**Background:** A robot's forearm may turn 160° each way and must meet a hard stop about 2° later. The stop sits in a drum round the elbow's reducer.

Depths are below the drum's ceiling, radii from the elbow's axis.

- Ceiling: two 6.6 mm holes, 25 mm apart, on a line 61 mm from the axis. M6 screws come from above.
- Drum: inner radius 69.5 mm, open at a depth of 27 mm.
- Reducer: its case has a radius of 55 mm, and its screw heads end 12 mm deep. Below them turns a part of 45 mm radius.
- Forearm's pin: at radius 57.5 mm, from 14 mm deep downward. It wears a urethane ring 22 mm across, which starts at 14.5 mm.
- Impact: 7 J. The ring should give 2.5 mm and push with 7 kN, an estimate to be tested.
- 40 a year.

The travel asks for a narrow stop, the screws for a wide one. So the block has a foot 36 mm wide and under it a tooth of only 13 mm. The ring meets the tooth when its centre is 6.5 + 11 = 17.5 mm off the middle, which is 17.7° at this radius, so the arm stops at 162°. A block 36 mm wide all the way down would stop it at 150°.

The foot is 13 mm deep, and the pin passes 1 mm under it. Below the reducer's screw heads the tooth reaches in to 47 mm from the axis, so that it backs almost the whole flattened side of the ring.

The neck between foot and tooth measures 11 × 13 mm. It bends with 7,000 × 5 / (11 × 13² / 6) = 113 MPa, on top of shear and twist. With repeated blows and two M6 threads in so small a block, I take 7075-T6. It is milled, with 2.7 mm fillets at the tooth's root.

The model, in CadQuery:

```python
"""Elbow stop. About the elbow's axis. The pin passes under its foot, and its tooth reaches in under the reducer's case."""

import cadquery as cq

BOTH = (-1, 1)
DRUM_H = 39
DRUM_FLANGE = 12
ELBOW_PIN_PROUD = 14
ELBOW_STOP_RS, ELBOW_STOP_W, ELBOW_STOP_PITCH, ELBOW_TOOTH_R, ELBOW_TOOTH_W, ELBOW_ROOT_R = (55.5, 66.5), 36, 25, 47, 13, 2.7
ELBOW_STOP_FOOT = DRUM_H - DRUM_FLANGE - ELBOW_PIN_PROUD
ELBOW_STOP_HOLES = [(sum(ELBOW_STOP_RS) / 2, s * ELBOW_STOP_PITCH / 2) for s in BOTH]

foot, tooth, bottom = ELBOW_STOP_W / 2, ELBOW_TOOTH_W / 2, DRUM_FLANGE - DRUM_H

profile = [
    (-foot, 0), (foot, 0), (foot, -ELBOW_STOP_FOOT), (tooth, -ELBOW_STOP_FOOT),
    (tooth, bottom), (-tooth, bottom), (-tooth, -ELBOW_STOP_FOOT), (-foot, -ELBOW_STOP_FOOT),
]
body = (
    cq.Workplane("YZ", origin=(ELBOW_TOOTH_R, 0, 0))
    .polyline(profile).close()
    .extrude(ELBOW_STOP_RS[1] - ELBOW_TOOTH_R)
    .edges("|X")
    .edges(cq.selectors.BoxSelector(
        (ELBOW_TOOTH_R, -tooth - 1, -ELBOW_STOP_FOOT - 1),
        (ELBOW_STOP_RS[1], tooth + 1, -ELBOW_STOP_FOOT + 1),
    ))
    .fillet(ELBOW_ROOT_R)
)

notch = (
    cq.Workplane("XY", origin=(0, 0, -ELBOW_STOP_FOOT - ELBOW_ROOT_R))
    .box(ELBOW_STOP_RS[0], ELBOW_STOP_W, ELBOW_STOP_FOOT + ELBOW_ROOT_R, centered=(False, True, False))
)
holes = cq.Workplane("XY").pushPoints(ELBOW_STOP_HOLES).circle(6 / 2).extrude(-ELBOW_STOP_FOOT)

result = body.cut(notch).cut(holes)
```
